Fourteen magnets sit in a motor's spinning steel shell. Their front ends need even spacing and a stop, and this part provides both; 1,500 a year.

Take the shell's front rim as datum and measure inward. The shell's bore is 46.5 mm, opened to 47 mm over the first 3.3 mm. The magnets are 8 mm wide and 30 mm long, and start at 5.5 mm. They occupy radii from 20.75 to 23.2 mm. They go in after this part is glued in place: each is lowered down the open middle and then set straight outward against the shell. Their rear ends enter fourteen like seats, already fixed in the shell, and this part's seats must line up with those.

Later the fixed core, 40.5 mm across, passes through the middle, and its windings stay inside it. A fixed edge stands 0.5 mm in front of the rim. The rotor turns at 8,650 rpm. The part must not lead flux from magnet to magnet.

Aluminium 6061-T6 carries no flux between the poles. The ring is turned from tube, and the seats are milled across its end.

A 46.9 mm flange, 3 mm long, lands on the step in the shell's mouth, so its depth needs no gauge and its face stays 0.3 mm below the rim. Behind it the body is 46.4 mm. Both diameters leave 0.05 mm for glue. The 42.5 mm bore lets the 40.5 mm core through with 1 mm all round.

The seats are 8.2 mm wide and 2 mm deep, with their floor 0.2 mm in front of the magnets. Between them stand fourteen fingers, about 2.2 mm wide at the outside and 0.5 mm at the bore. The points face the axis because the magnets arrive from there, and the slopes guide each one into its seat without wiping the glue off the shell. The ring itself would go in at any angle, so it is glued in on a mandrel whose key lies in one of its seats and one of the rear ones. The key then draws back into the mandrel, because in the seats it stands too far out to leave through the bore.

The part in CadQuery (millimetres):

```python
"""Magnet ring. Its front face is z = 0, 0.3 mm inside the shell's front rim, and z runs inward, toward the magnets."""

import math
import cadquery as cq

BODY_D, BODY_L = 50, 60
CAP_L, RUN_GAP, REAR_L = 11, 0.5, 8.5
CAN_L = BODY_L - CAP_L - RUN_GAP - REAR_L
LEAD_IN, SPIGOT_LEAD = 0.3, 0.5  # chamfers of bores and of spigots
CORE_Z = 13
GLUE = 0.05  # bond line
CAN_BORE = 46.5
POLES, MAGNET_W, MAGNET_L = 14, 8, 30
SEAT_W, SEAT_L, FINGER_H = MAGNET_W + 0.2, MAGNET_L + 0.2, 2
RING_BORE, RING_SUNK, MOUTH_D, FLANGE_L = 42.5, 0.3, 47, 3  # the ring's flange lands on a step in the can's mouth
RING_D = CAN_BORE - 2 * GLUE
FLANGE_D = MOUTH_D - 2 * GLUE
RING_Z = REAR_L + CAN_L - RING_SUNK
RING_L = RING_Z - CORE_Z - SEAT_L


def seat_flank(reach):
    """One side of a magnet's seat: a 45 degree lead-in from inside the bore, which reaches so far in from the straight side, then straight out past the can's wall."""
    mouth = math.sqrt(RING_BORE ** 2 - SEAT_W ** 2) / 2 + LEAD_IN
    return [(mouth - reach, SEAT_W / 2 + reach), (mouth, SEAT_W / 2), (BODY_D / 2, SEAT_W / 2)]


def magnet_seats(floor):
    """Fourteen seats across a spigot's end, which leave a pointed finger between each two magnets."""
    flank = seat_flank(2 * LEAD_IN)
    seat = (
        cq.Workplane("XY")
        .workplane(offset=floor)
        .polyline([(x, -y) for x, y in flank] + flank[::-1])
        .close()
        .extrude(FINGER_H)
    )
    return [seat.rotate((0, 0, 0), (0, 0, 1), i * 360 / POLES) for i in range(POLES)]


flange, spigot, ring, top = FLANGE_D / 2, RING_D / 2, RING_BORE / 2, RING_L + FINGER_H
retainer = (
    cq.Workplane("XZ")
    .polyline([
        (ring + LEAD_IN, 0),
        (flange, 0),
        (flange, FLANGE_L),
        (spigot, FLANGE_L),
        (spigot, top - SPIGOT_LEAD),
        (spigot - SPIGOT_LEAD, top),
        (ring, top),
        (ring, LEAD_IN),
    ])
    .close()
    .revolve(360, (0, 0, 0), (0, 1, 0))
)
for seat in magnet_seats(RING_L):
    retainer = retainer.cut(seat)

result = retainer
```
